Passes the choke rod's motion to the choke shaft, with some give. Seen from the front, choke open; datum the shaft axis, angles anticlockwise from the right.

- It turns freely on a 5.94 mm shaft, 75° anticlockwise to shut.
- Rod: 2.5 mm wire, entering parallel to the shaft at 11 mm radius, -37°. It pushes and pulls with up to 10 N.
- A dog fixed to the shaft, 3 mm wide, between 5.8 and 7.0 mm radius, stands at -105° and passes through the lever's plane. The lever must carry it along clockwise without give, but let it run ahead clockwise by 28° and no more.
- A light torsion spring lies behind the lever, round the shaft, 7.4 mm outside. One leg pulls on the dog; the other needs a hold on the lever about 12 mm out, at 5°.
- Dusty, damp air; 30,000 a year.

The give can be cut into the lever itself: a notch in the hub's rim, as wide as the dog plus 28°. One flank drives the dog when the choke is opened; the other ends its free travel. The notch goes down to 5.5 mm radius, 0.3 mm below the dog, and leaves 2.5 mm of metal round the bore.

The sheet is 1.5 mm steel DC01. The rod's 10 N at 11 mm makes 110 N mm, or 17 N on the dog, which presses on the flank with about 10 MPa.

For the spring's other leg, a tab 3 mm wide is bent backward at 5°, far enough out to clear the coil. It saves a separate pin.

The bore is 6.08 mm and the rod's hole 2.66 mm, so both turn freely with plating on. A progressive die makes the piece, which is tumbled and zinc plated.

CAD program (FreeCAD, mm):

```python
"""Choke lever."""

from math import atan2, cos, degrees, hypot, radians, sin
import FreeCAD as App
import Part
from FreeCAD import Vector


def polar(r, angle, about=(0, 0)):
    return about[0] + r * cos(radians(angle)), about[1] + r * sin(radians(angle))


def turned(point, angle):
    return polar(hypot(*point), degrees(atan2(point[1], point[0])) + angle)


CHOKE_D = 6
CHOKE_PIN = polar(11, -37)
CHOKE_LEVER_T = 1.5
WIRE = 2.5
DOG_R = 5.8
DOG_W = 3
DOG_ANGLE = -105
RELIEF = 28

HOOK_R = 12.3
HOOK_ANGLE = 5
BEND_R = 1

edge = HOOK_R - 0.6


def plate(points):
    outline = [Vector(x, y, 0) for x, y in points]
    return Part.Face(Part.makePolygon(outline + outline[:1])).extrude(Vector(0, 0, CHOKE_LEVER_T))


def disc(r, centre=(0, 0)):
    return Part.makeCylinder(r, CHOKE_LEVER_T, Vector(centre[0], centre[1], 0))


web = plate([(2, 7), (10, 5), (CHOKE_PIN[0] + 3.4, CHOKE_PIN[1]), (CHOKE_PIN[0] - 1, CHOKE_PIN[1] - 3.3), (-2, -7)])
corner = Vector(10, 5, CHOKE_LEVER_T / 2)
web = web.makeFillet(3, [min(web.Edges, key=lambda e: e.CenterOfMass.distanceToPoint(corner))])
pin_boss = disc(3.5, CHOKE_PIN)

flanks = [turned((r, s * DOG_W / 2), angle) for s, angle in ((1, DOG_ANGLE), (-1, DOG_ANGLE - RELIEF)) for r in (2, 12)[::s]]
relief = plate(flanks).cut(disc(DOG_R - 0.3))


# The arm and its hook, bent downward, drawn from the side
def side(x, z):
    return Vector(x, -DOG_W / 2, z)


bend_centre = (edge, -BEND_R)
inner_start = side(edge, 0)
inner_end = side(edge + BEND_R, -BEND_R)
outer_start = side(edge + BEND_R + CHOKE_LEVER_T, -BEND_R)
outer_end = side(edge, CHOKE_LEVER_T)
inner_bend = Part.Arc(inner_start, side(*polar(BEND_R, 45, bend_centre)), inner_end).toShape()
outer_bend = Part.Arc(outer_start, side(*polar(BEND_R + CHOKE_LEVER_T, 45, bend_centre)), outer_end).toShape()
tip = Part.makePolygon([
    inner_end,
    side(edge + BEND_R, -BEND_R - 3),
    side(edge + BEND_R + CHOKE_LEVER_T, -BEND_R - 3),
    outer_start,
])
arm = Part.makePolygon([outer_end, side(5, CHOKE_LEVER_T), side(5, 0), inner_start])
profile = Part.Wire([inner_bend] + tip.Edges + [outer_bend] + arm.Edges)
hook = Part.Face(profile).extrude(Vector(0, DOG_W, 0))
hook.rotate(Vector(0, 0, 0), Vector(0, 0, 1), HOOK_ANGLE)

lever = disc(7.3).fuse(web).fuse(pin_boss).removeSplitter()
lever = lever.cut(relief)
lever = lever.cut(disc(CHOKE_D / 2 + 0.04))
lever = lever.cut(disc(WIRE / 2 + 0.08, CHOKE_PIN))
lever = lever.fuse(hook).removeSplitter()

result = lever
Part.show(result)
```
